The rear rubber foot of a vacuum pump stands under the motor, and a bracket must connect it to a lug on the casting in front. With the top of the foot and the lug's upright rear face as datums, the lug is 70 mm wide and has two M8 threads 30 mm up and 40 mm apart, while the foot, 25 mm across with an M8 stud 12 mm long, is centred 55 mm behind the lug. The motor's flange comes down to 45 mm above the foot's top, and its finned body, from 30 mm back, to 30 mm. When the hoist sets the pump down on this foot first, it takes the whole 46 × 9.81 = 451 N; the workshop floor may be damp, and 1,500 brackets are needed each year.

An angle does the job: one leg against the lug, the other over the foot. It is laser cut from 4 mm mild steel, bent once and painted against damp.

The thickness follows from the hard landing. The upright leg is weakest across its two screw holes, where 52 mm of width is left: 451 N × 53 mm / 139 mm³ = 172 MPa, under the steel's 235 MPa yield. In 3 mm sheet it would be about 310 MPa, and the bracket would stay bent. At 4 mm the foot's 12 mm stud also still passes right through a 6.8 mm nut.

The bracket is 70 mm wide, like the lug. The upright leg is 43 mm high, which leaves 2 mm under the motor's flange and 8.5 mm of metal above the 9 mm screw holes. The lower leg is 70 mm long, so it covers the whole foot. The inside bend radius is 4 mm, and all holes lie well clear of it.

CAD program (OpenSCAD, mm):

```openscad
// Foot bracket.

$fn = 96;
eps = 0.01;

AXIS_Z = 130;
FOOT_H = 15;
SOLE = FOOT_H - AXIS_Z;
BRACKET_T = 4;
BRACKET_W = 70;
BRACKET_L = 70;
BRACKET_H = 43;
BRACKET_BEND = BRACKET_T;  // inner radius
BOLT_D = 9;
LUG_TAPS = [for (x = [-20, 20]) [x, -85]];
BRACKET_BOLTS = [for (p = LUG_TAPS) [0, p[0], p[1] - SOLE]];
BRACKET_FOOT = [55, 0, 0];

function arc(c, r, a0, a1, n = 24) =
    [for (i = [0 : n]) let (a = a0 + (a1 - a0) * i / n) c + r * [cos(a), sin(a)]];

// Sheet bent to an L in XZ, centred on y = 0.
module folded(l, h, t, bend, w) {
    r = bend + t;
    rotate([90, 0, 0])
        linear_extrude(height = w, center = true)
            polygon(concat(
                [[0, h]],
                arc([r, r], r, 180, 270),
                [[l, 0], [l, t]],
                arc([r, r], bend, 270, 180),
                [[t, h]]
            ));
}

module bore(d, depth) {
    translate([0, 0, -eps])
        cylinder(d = d, h = depth + 2 * eps);
}

difference() {
    folded(BRACKET_L, BRACKET_H, BRACKET_T, BRACKET_BEND, BRACKET_W);

    for (at = BRACKET_BOLTS)
        translate(at)
            rotate([0, 90, 0])
                bore(BOLT_D, BRACKET_T);

    translate(BRACKET_FOOT)
        bore(BOLT_D, BRACKET_T);
}
```
